Needed: the rocking arm for the right-hand drive wheel of a 200 kg carrier, 300 a year. Datum is the wheel's axis.

**Wheel side.** The axle runs in two 6204 bearings (47 mm outside, 14 mm wide) with 12 mm between them. The arm's room is 60 mm wide, measured outboard from the reducer's face, and the tyre's middle is 39 mm beyond it.

**Inboard.** A reducer, 70 mm square, bolts on with four M5 screws at ±25 mm. Its spigot, 2.8 mm long, centres in a 47 mm bore. A 12 mm spacer ring lies between spigot and bearing.

**Ahead.** A 16 mm pin, 152 mm ahead and 22 mm below, must turn with the arm. The fork there leaves 30.3 mm. Two springs press down 90 and 58 mm ahead, on seats 6 mm below the axis. Their upright guides are 8 and 12 mm thick. Fork and springs are centred 29 mm outboard of the reducer's face.

**Behind.** Rubber stops, 25 mm across, wait 60 mm behind, with faces 36 mm below and 5 mm above the axis. The lower is centred 29 mm and the upper 43 mm outboard of the reducer's face.

The tyre carries 510 N. The arm rocks by 3 degrees each way.

Bearings, reducer and pivot must hold their places to each other, so I mill them all into one block of 6061.

The body is 58 mm wide. A single 47 mm bore, 55 mm deep from the reducer's face, takes both bearings, the spacer and the spigot, so they are in line by themselves. A 3 mm lip at the outboard end stops the bearings.

Ahead of the body a nose 30 mm wide and 32 mm high runs to the pin. An M6 hole from above lets a set screw lock the pin. The spring guides pass through holes of 11 and 15 mm, which leave 1.5 mm all round for rocking. The larger hole is the weak section: 510 x 58 = 29.6 N m on 15 x 32 mm gives 12 MPa in bending from the tyre's upright load. That load also stands 70 mm outboard of the nose's middle and twists it by 510 x 70 = 35.7 N m. If the two webs beside the hole, 7.5 x 32 mm each, take half of that apiece, they see 35 MPa in shear. Together that makes 62 MPa, about a quarter of the 240 MPa at which 6061-T6 yields.

Behind, a 16 mm thick ear reaches between the rubber stops, with 12 mm free below and 13 mm above. The outline's inside corners have 9 mm fillets, which a stout cutter can follow.

CAD program (CadQuery, mm):

```python
"""Right carrier.

The wheel's axis is z, which runs outboard from the reducer's face; the front is -x.
The left carrier is drawn first, with y up, and then mirrored, so up is -y in the result.
"""

import cadquery as cq

SIDES = (-1, 1)
LEAD_IN = 0.5
WHEEL_D = 180
AXLE_Z = WHEEL_D / 2
CARRIER_W = 58
CARRIER_HALF = 35
LIP_T = 3
LIP_D = 41
BEARING_OD = 47
REDUCER_BOLTS, REDUCER_THREAD = [(u * 25, v * 25) for u in SIDES for v in SIDES], 10
PIVOT_X = -152
PIVOT_Z = 68
PIN_D = 16
CARRIER_V, NOSE_W, NOSE_END, NOSE_Z, EAR_V, EAR_T, EAR_END, CARRIER_FILLET = 38, 30, -168, 84, -24, 16, 78, 9
SPRINGS_X = (-90, -58)
SPRING_HOLES = (11, 15)

PIVOT_V, NOSE_V = PIVOT_Z - AXLE_Z, NOSE_Z - AXLE_Z


def carrier_outline():
    """The carrier from the side: in front the nose with the pivot and the springs' seats, the bearings in the middle, and behind the ear between its buffers."""
    points = [
        (NOSE_END, -CARRIER_V),
        (CARRIER_HALF - CARRIER_FILLET, -CARRIER_V),
        (CARRIER_HALF + CARRIER_FILLET, EAR_V),
        (EAR_END, EAR_V),
        (EAR_END, EAR_V + EAR_T),
        (CARRIER_HALF, EAR_V + EAR_T),
        (CARRIER_HALF, CARRIER_V),
        (-CARRIER_HALF, CARRIER_V),
        (-CARRIER_HALF, NOSE_V),
        (NOSE_END, NOSE_V),
    ]
    return (
        cq.Sketch()
        .polygon(points + points[:1])
        .vertices("not(<X or >X)")
        .fillet(CARRIER_FILLET)
        .reset()
        .vertices("<X or >X")
        .fillet(2)
        .reset()
    )


def make_left_carrier():
    """z = 0 is the reducer's face."""
    step = (CARRIER_W - NOSE_W) / 2
    carrier = cq.Workplane("XY").placeSketch(carrier_outline()).extrude(CARRIER_W)
    for z in (0, CARRIER_W):
        carrier = carrier.cut(
            cq.Workplane("XY", origin=(NOSE_END - CARRIER_HALF, 0, z))
            .box(-NOSE_END, 2 * CARRIER_W, 2 * step, centered=(False, True, True))
        )

    # 6204 seats and the reducer's register
    carrier = (
        carrier.copyWorkplane(cq.Workplane("YX"))
        .pushPoints([(0, 0)])
        .cskHole(BEARING_OD, BEARING_OD + 2 * LEAD_IN, 90, depth=CARRIER_W - LIP_T)
        .pushPoints([(0, 0)])
        .hole(LIP_D)
        .pushPoints(REDUCER_BOLTS)
        .hole(5, REDUCER_THREAD)
    )

    for plane, z in (("YX", step), ("XY", step + NOSE_W)):
        carrier = (
            carrier.copyWorkplane(cq.Workplane(plane, origin=(PIVOT_X, PIVOT_V, z)))
            .pushPoints([(0, 0)])
            .cskHole(PIN_D, PIN_D + 2 * LEAD_IN, 90)
        )

    carrier = carrier.copyWorkplane(cq.Workplane("ZX", origin=(0, NOSE_V, CARRIER_W / 2)))
    for x, d in zip(SPRINGS_X, SPRING_HOLES):
        carrier = carrier.pushPoints([(0, x)]).hole(d)
    return carrier.pushPoints([(0, PIVOT_X)]).hole(6, NOSE_V - PIVOT_V)


left = make_left_carrier()

result = left.mirror("XZ")
```
